A letter scale is zeroed with loose 2 mm shot in a small iron cup, and the cup needs a lid that a clerk can take off with his fingers. Heights are from the cup's rim.

The cup has a 20 mm bore and is 24 mm outside. A steel rod stands in its centre, ending in an M3 thread (0.5 pitch) that reaches 2.5 mm above the rim. The scale's beam passes over the cup's middle, never lower there than 11.5 mm in normal use. The lid must unscrew and come out sideways beneath it, with the beam in place.

If somebody lifts the far end of the beam, its tail comes down on the lid's centre, which should stop it before it drops much more than 4 mm. The shot must not escape when the scale is carried. It is indoors and in view. 2,000 a year.

The thread in the middle of the cup makes this a thumb nut. It is 23 mm across, so it bears on the rim all round and stays inside the cup's outline. The edge is knurled over its 2 mm height for the fingers.

Height is the main choice. The nut climbs 2.5 mm, five turns, before it is free. At 7.8 mm tall it then reaches 10.3 mm, under the beam's 11.5 mm, and slides out. That same height puts the 6 mm knob in the middle close enough to catch the beam's tail after about 4 mm.

I turn it from free-cutting steel, tap it M3 right through, and blacken it. A domed top runs up into the knob, and the underside has a ring-shaped recess 2 mm deep.

The model, in OpenSCAD:

```openscad
// Cup cap.

$fn = 96;

SCREW_D = 3;
CAP_D = 23;
CAP_RIM = 2;
CAP_H = 7.8;
KNOB_D = 6;
NECK_Z = 5;
NECK_R = 4.5;
RECESS_D = 19;
RECESS_W = 6;
RECESS_DEPTH = 2;

ARC_STEPS = 24;
eps = 0.01;

// Points of an arc about c from p to q, without p itself
function arc_points(c, p, q) =
    let (
        r = norm(p - c),
        a = atan2(p[1] - c[1], p[0] - c[0]),
        b = atan2(q[1] - c[1], q[0] - c[0])
    )
    [for (i = [1:ARC_STEPS])
        let (t = a + (b - a) * i / ARC_STEPS)
        c + r * [cos(t), sin(t)]];

module cap_profile() {
    knob = [KNOB_D / 2, CAP_H];
    neck = [CAP_D / 4, NECK_Z];
    rim = [CAP_D / 2, CAP_RIM];

    // Hollow neck arc of radius NECK_R
    chord = neck - knob;
    half = norm(chord) / 2;
    neck_c = (knob + neck) / 2
        + [-chord[1], chord[0]] / norm(chord) * sqrt(NECK_R * NECK_R - half * half);

    // Domed arc, tangent to the neck, down to the rim
    u = (neck - neck_c) / NECK_R;
    d = rim - neck;
    dome_c = neck + u * (d * d) / (2 * (d * u));

    polygon(concat(
        [[0, 0], [0, CAP_H], knob],
        arc_points(neck_c, knob, neck),
        arc_points(dome_c, neck, rim),
        [[CAP_D / 2, 0]]
    ));
}

module recess() {
    translate([0, 0, -eps])
        linear_extrude(RECESS_DEPTH + eps)
            difference() {
                circle(d = RECESS_D);
                circle(r = RECESS_D / 2 - RECESS_W);
            }
}

module cap() {
    difference() {
        rotate_extrude() cap_profile();
        recess();
        translate([0, 0, -eps])
            cylinder(d = SCREW_D, h = CAP_H + 2 * eps);
    }
}

cap();
```
